We need a plate that takes 150 W from a processor's lid and spreads it into the aluminium base of a heat sink. Take the common centre and the base's underside as datum.

The lid is 47 x 67 mm and lies centred below, with 0.1 mm of grease between. The plate's lower face must stand 2.0 mm below the datum and be flat within 0.1 mm. Above, the base gets a recess 0.6 mm deep, cut to your outline with a 0.15 mm gap. The base can be clamped for machining after the two are joined. Round the plate, a plastic frame leaves a window of 49 x 69 mm with R4 corners.

Two nuts, 34.5 mm either side of the centre, press the base down on the lid with 1,350 N in total, so the plate also bends. Make 100,000 a year.

Copper is the choice for spreading heat from the lid, and half-hard strip gives it the strength to bend with the base: I estimate up to 150 MPa, to be tested, against a yield of 200 or more.

The outline is 48 x 68 mm. That covers the lid with 0.5 mm to spare on every side and leaves the same 0.5 mm to the frame's window. Corners of R3.5 keep that gap even and suit a blanking punch.

Thickness follows from the two heights: 0.6 in the recess plus 2.0 proud makes 2.6 mm. I blank the plate from 3 mm strip and solder it in first. The spare 0.4 mm is then skimmed off with the base clamped, so that neither blanking nor soldering decides the flatness. The plate needs no holes or steps.

The part in OpenSCAD (millimetres):

```openscad
// Contact plate. The origin lies in the middle of its upper face, 0.6 mm above the base's underside.

$fn = 96;

plate_w = 48;
plate_l = 68;
plate_t = 2.6;
plate_r = 3.5;

translate([0, 0, -plate_t])
    linear_extrude(height = plate_t)
        offset(r = plate_r)
            square([plate_w - 2 * plate_r, plate_l - 2 * plate_r], center = true);
```
